A telescopic lift column has a moving stage with an open channel down each of two sides. Screw heads on the channel's floor show when the stage is up. A cover for each channel is needed.

1. Heights are from the column's foot, with the stage down. The stage ends at 694 mm.
2. Eight screw heads lie on the floor's centre line, from 250 to 670 mm, in counterbores of 11.5 mm, below the surface.
3. A milled slot for the guide carriages ends at 230 mm and must stay free. The upper carriage's end overhangs it to 232.75 mm, 0.5 mm over the floor.
4. The floor is flat over 46 mm; rounded corners follow.
5. A fixed wiper lip, from 684 to 690 mm, reaches to 1.6 mm from the floor. The stage rises 450 mm past it, and no bare floor may show above the lip.
6. Indoor hall, cardboard dust. The cover carries no load and should match the silver-painted column.
7. 600 a year.

The wiper lip decides the thickness. It passes 1.6 mm over the floor, so a 0.61 mm sheet leaves about 1 mm for adhesive and paint. Aluminium 5052 sheet is laser cut and painted like the column. It is bonded, since a raised screw head would meet the lip.

At full lift the lip's lower face stands at 684 - 450 = 234 mm on the stage. The strip runs from there to the top at 694 mm, which makes it 460 mm long. Its lower end then stays behind the lip and still clears the carriage slot by about 4 mm, and the carriage's overhanging end by 1.25 mm. The strip is therefore set flush with the stage's top and no lower. All eight screw heads are covered.

A width of 44 mm keeps the strip on the flat floor, about 1 mm short of the rounded corners on each side, so that it lies down fully. The corners have a 1 mm radius.

The model, in CadQuery:

```python
"""Middle cover strip. x runs up the stage from the strip's middle, 464 mm over the column's foot; z = 0 is the bonded face."""

import math
import cadquery as cq

STROKE = 450  # of each of the two moving stages
SHEET = 1.52


class Stage:
    def __init__(self, a, b, floor, floor_half, mouth_half, channel_wall, bottom, top):
        self.a, self.b = a, b  # half axes
        self.floor, self.floor_half = floor, floor_half  # its channel
        self.mouth_half, self.channel_wall = mouth_half, channel_wall
        self.bottom, self.top = bottom, top  # its ends


PLATE = 19.05
DECK_Z = 25
DECK_TOP = DECK_Z + PLATE
OUTER = Stage(210, 146, 202, 35, 35, 12.5, PLATE, 684)
MIDDLE = Stage(191, 127, 164, 26, 37, 12.5, DECK_TOP, 694)
STRIP = 0.61
RAIL_LENGTH = 648
CARRIAGE_L = 77.5


def carriage_heights(s):
    """As far apart as the stroke lets them be on their rails."""
    top, half = (OUTER if s is MIDDLE else MIDDLE).top, math.ceil(CARRIAGE_L / 2)
    return top - RAIL_LENGTH + half, top - STROKE - half - 1


def strip_size(s):
    """Length and width of the strip that covers a stage's rail screws."""
    return (s.top - s.bottom, 2 * s.floor_half - 2) if s is OUTER else (s.top - carriage_heights(s)[1] - 40, 2 * s.floor_half - 8)


s = MIDDLE

result = (
    cq.Workplane("XY")
    .box(*strip_size(s), SHEET if s is OUTER else STRIP, centered=(True, True, False))
    .edges("|Z")
    .fillet(1)
)
```
